- Sits on a 10 mm shaft in a robot's wrist and passes the pull of the shaft's end screw to a bearing's inner ring.
- It fills 15 mm, from the inner ring to the next inner ring or hub.
- The smallest inner ring it meets is 10 mm inside and 13.8 mm outside; it must not touch the seal or outer ring.
- Three of an arm's four spacers bear on 6900 bearings, the fourth on a 6200. The edge of the bore is rounded by up to 0.6 mm on a 6900 and 1 mm on a 6200.
- Axial load: up to 4 kN from an M4 screw.
- It turns with the shaft, up to 5,030 rpm, in a little grease.
- 3,200 a year, four in each arm.

The length is given, so only the wall and the fit on the shaft are open. I turn the spacer from C45 bar and drill it.

The bore is 10.2 mm. It slides over the shaft's bearing seats without scraping them, yet stays nearly central at speed. The outside is 13 mm, which keeps it within the 13.8 mm inner ring.

Chamfers of 0.1 mm leave an end face of 12.8 / 10.2 mm. With 0.6 mm allowed for the rounded edge of a 6900's bore, 30.2 mm² of it bears. The screw's 4 kN gives 4,000 / 30.2 = 132 MPa there, within C45, which yields at about 340 MPa.

On the 6200 the edge may take 1 mm. With chamfers of 0.3 mm only 12.4 / 12 mm would bear, which is 7.7 mm², and 4,000 / 7.7 = 519 MPa is too much: the face would settle and the screw loosen. So the chamfers are only 0.1 mm. That leaves 12.8 / 12 mm, or 15.6 mm², and 4,000 / 15.6 = 256 MPa, within C45. Aluminium would settle more under the screw and loosen it.

The model, in CadQuery:

```python
"""Bearing spacer. It passes the pull of a shaft's end screw on to an inner ring.

Its ends lie at z = 34 and 49, where it sits on the shafts with 6900 bearings.
"""

import cadquery as cq

BEARINGS = {"6900": (10, 22, 6)}
SLEEVE_IN = 28
SLEEVE_OUT = 55
SPACER, SPACER_BORE = (13, SLEEVE_IN + BEARINGS["6900"][2], SLEEVE_OUT - BEARINGS["6900"][2]), 10.2

d, start, end = SPACER

result = (
    cq.Workplane("XY", origin=(0, 0, start))
    .circle(d / 2)
    .extrude(end - start)
    .faces("|Z")
    .edges()
    .chamfer(0.1)  # larger chamfers would leave too little face on a 6200
    .faces(">Z")
    .workplane(origin=(0, 0, end))
    .hole(SPACER_BORE)
)
```
